- First gear of a small servo: it sits on the motor's shaft and drives the first wheel.
- Heights are from the motor's front face.
- Shaft: 1.0 mm, h5, plain, standing out 2.3 mm. Its far end can be backed while something is pressed on.
- Round the shaft, the motor's front has a fixed boss, 4 mm across and 0.6 mm high.
- Wheel: 19 teeth, module 0.3, pressure angle 25°, profile shift −0.5; axis 3.9 mm away; face from 0.8 to 1.4 mm.
- The motor enters its seat pinion first, through a 4 mm hole.
- Another wheel sweeps over the shaft's end at 2.5 mm.
- Load: 4.6 mN m at stall, in both directions; 21,000 rpm unloaded.
- Greased; 3,000 a year.

Centres of 3.9 mm at module 0.3 make 26 teeth in all, so the pinion has 7. So few would be undercut, and a shift of +0.5 prevents that; it also balances the wheel's −0.5. With a full addendum the shifted teeth would run to a point, so I cut it to 0.8 modules. The tip diameter is then 2.88 and passes the 4 mm hole.

Only 0.33 mm of metal is left between the root and the bore. A key or set screw has no room, so the pinion is pressed on, with a 0.99 bore. A hard-cased ring this thin might crack as it stretches. Pre-hardened 42CrMo4 is tough enough to give, and the tooth force is small: 4.6 / 1.05 = 4.4 N.

It is turned, reamed and hobbed straight through. The length is 1.6 mm, well over the wheel's face, to give the press fit grip. It is pressed on until flush with the shaft's end, which leaves 0.1 mm between it and the boss. Chamfers of 0.15 on the teeth help them slide into mesh.

The model, in FreeCAD:

```python
"""Motor pinion. Origin: middle of its underside, 0.7 mm above the motor's front face; the end with the chamfered teeth looks away from the motor."""

import math
import FreeCAD as App
import Part
from FreeCAD import Vector

GEAR_EDGE = 0.1
ROTOR_SHAFT_D = 1
MODULE, PRESSURE_ANGLE, ROOT_FILLET = 0.3, 25, 0.09  # the last is the height of the round root
FAST_BACKLASH = 0.015
TEETH_COUNT, TEETH_SHIFT, TEETH_ADDENDUM = 7, 0.5, 0.8
TIP_D = round(MODULE * (TEETH_COUNT + 2 * (TEETH_SHIFT + TEETH_ADDENDUM)), 2)

PRESS = 0.01  # the bore is this much under the shaft, or 1%; the tough steel yields a little as it goes on
TOOTH_LEAD = 0.15
MOTOR_PINION_L = 1.6


def tooth_outline():
    """Involute teeth, the first centred on +X."""
    angle, pitch_r = math.radians(PRESSURE_ANGLE), MODULE * TEETH_COUNT / 2
    base_r, root_r, tip_r = pitch_r * math.cos(angle), pitch_r + MODULE * (TEETH_SHIFT - 1.25), TIP_D / 2
    thickness = MODULE * (math.pi / 2 + 2 * TEETH_SHIFT * math.tan(angle)) - FAST_BACKLASH
    start_r, step = max(base_r, root_r + ROOT_FILLET), 2 * math.pi / TEETH_COUNT
    radial = start_r - root_r - ROOT_FILLET > FAST_BACKLASH  # a straight flank under the base circle

    def half(r):
        roll = math.acos(min(base_r / r, 1))
        return thickness / (2 * pitch_r) + math.tan(angle) - angle - math.tan(roll) + roll

    def turned(points, by):
        return [Vector(r * math.cos(a + by), r * math.sin(a + by), 0) for r, a in points]

    def spline(points):
        curve = Part.BSplineCurve()
        curve.interpolate(points)
        return curve.toShape()

    rising = [(r, -half(r)) for r in (start_r + (tip_r - start_r) * f for f in (0, 0.15, 0.5, 1))]
    falling = [(r, -a) for r, a in reversed(rising)]
    land = [rising[-1], (tip_r, 0), falling[0]]
    foot_r, foot = root_r + ROOT_FILLET if radial else start_r, half(start_r)
    root = [(foot_r, foot), (root_r, step / 2), (foot_r, step - foot)]
    edges = []
    for a in (k * step for k in range(TEETH_COUNT)):
        if radial:
            edges.append(Part.LineSegment(*turned([(foot_r, -foot), (start_r, -foot)], a)).toShape())
        edges += [spline(turned(rising, a)), Part.Arc(*turned(land, a)).toShape(), spline(turned(falling, a))]
        if radial:
            edges.append(Part.LineSegment(*turned([(start_r, foot), (foot_r, foot)], a)).toShape())
        edges.append(Part.Arc(*turned(root, a)).toShape())
    return Part.Face(Part.Wire(edges))


def half_section(*points):
    """A closed outline of (radius, z) points, to be revolved about Z."""
    corners = [Vector(r, 0, z) for r, z in points]
    return Part.Face(Part.makePolygon(corners + corners[:1]))


def pinion_cuts(length, bore):
    """Two sections: the chamfer of the teeth at the top, and the bore with a lead-in at each end."""
    tip_r, mouth_r = TIP_D / 2, bore / 2 + GEAR_EDGE
    return [half_section((tip_r - TOOTH_LEAD, length), (tip_r + TOOTH_LEAD, length), (tip_r + TOOTH_LEAD, length - 2 * TOOTH_LEAD)),
            half_section((0, 0), (mouth_r, 0), (bore / 2, GEAR_EDGE), (bore / 2, length - GEAR_EDGE), (mouth_r, length), (0, length))]


pinion = tooth_outline().extrude(Vector(0, 0, MOTOR_PINION_L))
for section in pinion_cuts(MOTOR_PINION_L, ROTOR_SHAFT_D - PRESS):
    pinion = pinion.cut(section.revolve(Vector(0, 0, 0), Vector(0, 0, 1), 360))

result = pinion
Part.show(result)
```
